A small spring has to keep a transceiver's latch closed. The latch arm lies under it: its top is at z 1.15, and the spring should press near x 1. At release the arm rises about 0.5 mm there, and it must always return by itself. The push should be light, since a finger works against it.

x is measured rearwards from the cage stop, z up from the module's underside. The spring's seat faces down at z 1.25 and runs from x -7 to -4.9, in a channel 4.4 mm wide. A 1.2 mm peg stands on it at x -5.9, in the middle. Behind the seat the space is open up to z 2.04, as far as x 1.9. The range is -40 to 85 °C, and we need 300,000 a year.

The room is long, wide and very low, which suits a leaf. I take stainless spring strip, type 301, 0.1 mm thick and 4.1 wide, so it has 0.15 mm free each side in the channel. A progressive die pierces and forms it.

The flat front lies on the seat, with a 1.25 mm hole over the peg; the peg can be spread to hold it. From the seat's edge the leaf runs about 5.9 mm to the arm. Its rate is 190,000 x 4.1 x 0.1³ / (4 x 5.9³), or about 1 N/mm, so the release lift adds about 0.5 N.

The leaf first rises to z 1.55, then slopes down to the arm. Its last half millimetre turns up slightly, so that a smooth bend slides on the arm and not a cut edge. This is the fitted shape. The free shape is bent further down, by an amount to settle on first samples.

The part in FreeCAD (millimetres):

```python
"""Latch spring."""

import math

import FreeCAD as App
import Part
from FreeCAD import Vector

PLAY = 0.05
CHANNEL_TOP = 1.25
PEG_X = -5.9
PEG_D = 1.2
TAIL_T = 1.15
LEAF_T = 0.1
LEAF_W = 4.1
LEAF_R = 0.5
LEAF_Z = CHANNEL_TOP - LEAF_T / 2
LEAF = [(-6.95, LEAF_Z), (-4.7, LEAF_Z), (-3.7, 1.55), (1, TAIL_T + LEAF_T / 2), (1.5, TAIL_T + 0.14)]


def strip(line, thickness, radius):
    """Side view of a bent strip, from its middle line and inside radius."""
    points = [Vector(x, 0, z) for x, z in line]
    runs = [(b - a).normalize() for a, b in zip(points, points[1:])]
    h = thickness / 2

    # the ends of the strip and the start, middle and end of its bends, each with the direction there
    stations = [(points[0], runs[0])]
    for p, u, v in zip(points[1:-1], runs, runs[1:]):
        half = u.getAngle(v) / 2
        setback = (radius + h) * math.tan(half)
        inset = (radius + h) * (1 / math.cos(half) - 1)
        stations += [
            (p - u * setback, u),
            (p + (v - u).normalize() * inset, (u + v).normalize()),
            (p + v * setback, v),
        ]
    stations.append((points[-1], runs[-1]))

    top = [Vector(p.x - d.z * h, 0, p.z + d.x * h) for p, d in stations]
    bottom = [Vector(p.x + d.z * h, 0, p.z - d.x * h) for p, d in reversed(stations)]

    edges = []
    previous = bottom[-1]
    for face in (top, bottom):
        edges.append(Part.makeLine(previous, face[0]))
        previous = face[0]
        for start, middle, end in zip(face[1:-1:3], face[2:-1:3], face[3:-1:3]):
            edges.append(Part.makeLine(previous, start))
            edges.append(Part.Arc(start, middle, end).toShape())
            previous = end
        edges.append(Part.makeLine(previous, face[-1]))
        previous = face[-1]
    return Part.Face(Part.Wire(edges))


side = strip(LEAF, LEAF_T, LEAF_R).translated(Vector(0, -LEAF_W / 2, 0))
leaf = side.extrude(Vector(0, LEAF_W, 0))
hole = Part.makeCylinder((PEG_D + PLAY) / 2, 3 * LEAF_T, Vector(PEG_X, 0, LEAF_Z - 1.5 * LEAF_T))
spring = leaf.cut(hole)

result = spring
Part.show(result)
```
